The drone's nose is a hinged door made of two shells. You have the upper one; we need one a year. It keeps off rain and wind, and people open the door by hand.

Datum: u forward from the door's back, widths from the centreline, heights from the ground. At u = 0 the shell must match a cabin 664 mm high and 260.4 mm in half width. Below, it laps over the lower shell, whose edge runs on each side through these points (u, half width, height): (0, 260.4, 268), (275, 226.6, 288) and (547, 70, 205).

On the right, facing forward, two hinge leaves take two 4 mm rivets each, 25 mm apart in height and centred at 330 and 565 mm, at u = 10 mm. On the other, two M5 latch posts stand at u = 25 mm, heights 318 and 594 mm. A sheet frame backs both sides there.

One nose a year rules out a forming tool, so the shell has flat faces that unfold into a single blank: 0.6 mm 5052, laser-cut, folded and painted white. The laser leaves its edges sharp, and hands take hold of them, so they are deburred and rounded by 0.2 mm before painting.

The roof falls at 34° from 664 mm to a knee at u = 275 mm and height 478 mm, then at 45° to the 140 mm wide tip. The knee stands above the corner in the lower shell's edge, so each side also needs only two flat faces. The rear sides fold down from the roof, and the front sides from its front slope.

A sheet can't close round that knee, so one seam stays open on each side between the two side faces. The corners are cut back there, where the bends meet. Left open, the seam's 0.6 mm gap and the cut corners would let rain in. So a folded strap of 0.6 mm sheet, 140 mm long, is bonded behind each seam, with a 15 mm lap on either side. Thickened epoxy, held by tape on the inside until it sets, fills the cut corners and what stays open of the seam.

The laps to the lower shell, the frame and the straps stay free of paint for bonding. Rivet holes are 4.2 mm and post holes 5.5 mm. The frame behind takes the hinge and latch forces, so the skin can stay thin.

The model, in FreeCAD:

```python
"""Nose hood."""

import FreeCAD as App
import Part
from FreeCAD import Vector
from math import cos, degrees, radians, sin, tan

SKIN, SKIN_BEND = 0.6, 1  # cut edges are deburred and rounded by 0.2 before painting
CABIN_X = 435
CABIN_Y = 260
DOOR_GAP = 2.8
DOOR_TOP = 664
DOOR_X = CABIN_X + DOOR_GAP
NOSE_TAPER, NOSE_CHINE, NOSE_KEEL = 7, 268, (150, 176)  # keel: half width, height
NOSE_KNEE, NOSE_TIP = (275, 478), (547, 70, 205)  # u, z; u, half width, z
KNEE_RELIEF = 4  # filled with epoxy when the seams are bonded
HINGE_SIDE = -1
FITTING_Z = (318, 594)
PIN_X, PIN_H = CABIN_X + DOOR_GAP / 2, 5.5
HINGE_Z = (330, 565)
HINGE_HOLES = 25
LATCH_X = 412
LATCH_REACH = 52
LATCH_T = 3
LATCH_LIFT = 1.6
CLEAR = {5: 5.5}
RIVET_HOLE = 4.1
SIDES = (-1, 1)
HANDS = ("right", "left")


def clipped(outline, point, normal):
    """What lies of a convex outline behind a plane."""
    kept = []
    for a, b in zip(outline, outline[1:] + outline[:1]):
        ha, hb = (a - point).dot(normal), (b - point).dot(normal)
        if ha <= 0:
            kept.append(a)
        if ha * hb < 0:
            kept.append(a + (b - a) * (ha / (ha - hb)))
    return [p for p, q in zip(kept, kept[1:] + kept[:1]) if (p - q).Length > 1e-4]


def facet(planes, name):
    """One face of the body that the planes enclose."""
    origin, normal = planes[name]
    turn = App.Rotation(Vector(0, 0, 1), normal)
    outline = [origin + turn.multVec(Vector(2000 * a, 2000 * b, 0)) for a, b in ((-1, -1), (1, -1), (1, 1), (-1, 1))]
    for other, plane in planes.items():
        if other != name:
            outline = clipped(outline, *plane)
    return outline


def relieved(outline, point):
    """An outline with its corner at that point cut off, where several bends run together."""
    points = []
    for a, p, b in zip(outline[-1:] + outline[:-1], outline, outline[1:] + outline[:1]):
        if (p - point).Length < 0.01:
            points += [p + (end - p).normalize() * KNEE_RELIEF for end in (a, b)]
        else:
            points.append(p)
    return points


def polygon_face(points):
    return Part.Face(Part.makePolygon(points + points[:1]))


def folded(planes, base, flanges, thickness, radius, seams=()):
    """Sheet that lines the named faces of a body: the base, and flanges (face, the face it is bent from)."""

    def corner(one, other):
        origin, m = planes[one]
        n = planes[other][1]
        edge = m.cross(n).normalize()
        point = min(facet(planes, other), key=lambda p: abs((p - origin).dot(m)))
        return point, edge, edge.cross(m), n.cross(edge), degrees(m.getAngle(n))  # both ways point out of their face, at the corner

    def span(outline, point, way, edge):
        ends = [(p - point).dot(edge) for p in outline if abs((p - point).dot(way)) < 1e-3]
        return min(ends), max(ends)

    outlines = {name: facet(planes, name) for name in (base, *(flange[0] for flange in flanges))}
    for one, other in seams:
        knee = min(outlines[one], key=lambda p: min((p - q).Length for q in outlines[base]) + min((p - q).Length for q in outlines[other]))
        outlines = {name: relieved(outline, knee) for name, outline in outlines.items()}
        point, _, out_one, out_other, angle = corner(one, other)
        for name, way in ((one, out_one), (other, out_other)):
            outlines[name] = clipped(outlines[name], point - way * (thickness * tan(radians(angle / 2)) + 0.2), way)
    folds = []
    for name, parent in flanges:
        point, edge, out_parent, out_flange, angle = corner(parent, name)
        setback = (radius + thickness) * tan(radians(angle / 2))
        start, end = point - out_parent * setback, point - out_flange * setback
        outlines[parent] = clipped(outlines[parent], start, out_parent)
        outlines[name] = clipped(outlines[name], end, out_flange)
        folds.append((name, parent, start, end, edge, out_parent, out_flange, angle))

    pieces = [polygon_face(outline).extrude(planes[name][1] * -thickness) for name, outline in outlines.items()]
    for name, parent, start, end, edge, out_parent, out_flange, angle in folds:
        lows, highs = zip(span(outlines[parent], start, out_parent, edge), span(outlines[name], end, out_flange, edge))
        a, b, inward = start + edge * max(lows), start + edge * min(highs), planes[parent][1] * -1
        profile = polygon_face([a, b, b + inward * thickness, a + inward * thickness])
        pieces.append(profile.revolve(a + inward * (radius + thickness), edge, angle))
    return pieces[0].multiFuse(pieces[1:]).removeSplitter()


def through(inside, *points):
    """The plane through three points, facing away from a fourth: a point and the normal."""
    a, b, c = (Vector(*p) for p in points)
    normal = (b - a).cross(c - a).normalize()
    return a, normal * -1 if normal.dot(Vector(*inside) - a) > 0 else normal


def on_door(side, z):
    """The foot of the hinge pin on a door's side, the way along that side, and its normal."""
    taper = radians(NOSE_TAPER)
    normal = Vector(sin(taper), side * cos(taper), 0)
    along = Vector(cos(taper), -side * sin(taper), 0)
    return Vector(PIN_X - DOOR_X, side * (CABIN_Y + SKIN + PIN_H), z) - normal * PIN_H, along, normal


def door_planes():
    inside = (100, 0, 400)

    def across(a, b):
        return through(inside, (a[0], 0, a[1]), (b[0], 0, b[1]), (a[0], 1, a[1]))

    planes = {"back": (Vector(0, 0, 400), Vector(-1, 0, 0))}
    for s, name in zip(SIDES, HANDS):
        foot, _, normal = on_door(s, 400)
        planes[f"side {name}"] = (foot, normal)

        def half(u):
            return abs(foot.y) - (u - foot.x) * tan(radians(NOSE_TAPER))

        knee, tip = (NOSE_KNEE[0], s * half(NOSE_KNEE[0]), NOSE_KNEE[1]), (NOSE_TIP[0], s * NOSE_TIP[1], NOSE_TIP[2])
        planes[f"side {name} front"] = through(inside, knee, tip, (*knee[:2], 0))
        planes[f"chine {name}"] = through(inside, (0, s * half(0), NOSE_CHINE), (0, s * NOSE_KEEL[0], NOSE_KEEL[1]), tip)
    tip = NOSE_TIP[::2]
    planes["top"] = across((0, DOOR_TOP), NOSE_KNEE)
    planes["top front"] = across(NOSE_KNEE, tip)
    planes["bottom"] = across((0, NOSE_KEEL[1]), tip)
    return planes


def door_rivets():
    places = []
    for z in HINGE_Z:
        foot, along, normal = on_door(HINGE_SIDE, z)
        for side in SIDES:
            places.append((foot + along * (HINGE_HOLES / 2) + Vector(0, 0, side * HINGE_HOLES / 2), normal))
    return places


def door_keepers():
    """Where the keepers stand, so that they cross the latches' mid plane at the notch."""
    taper = radians(NOSE_TAPER)
    u = (LATCH_X + LATCH_REACH - PIN_X) * cos(taper) + (PIN_H - LATCH_LIFT - LATCH_T / 2) * sin(taper)
    places = []
    for z in FITTING_Z:
        foot, along, normal = on_door(-HINGE_SIDE, z)
        places.append((foot + along * u, normal))
    return places


def with_fittings(sheet):
    holes = []
    for places, size in ((door_rivets(), RIVET_HOLE + 0.1), (door_keepers(), CLEAR[5])):
        for point, normal in places:
            holes.append(Part.makeCylinder(size / 2, 4, point + normal * 2, normal * -1))
    return sheet.cut(holes)


def make_nose_hood():
    flanges = [("top front", "top"), *((f"side {hand}", "top") for hand in HANDS), *((f"side {hand} front", "top front") for hand in HANDS)]
    return with_fittings(folded(door_planes(), "top", flanges, SKIN, SKIN_BEND,
        [(f"side {hand}", f"side {hand} front") for hand in HANDS]))


result = make_nose_hood()
Part.show(result)
```
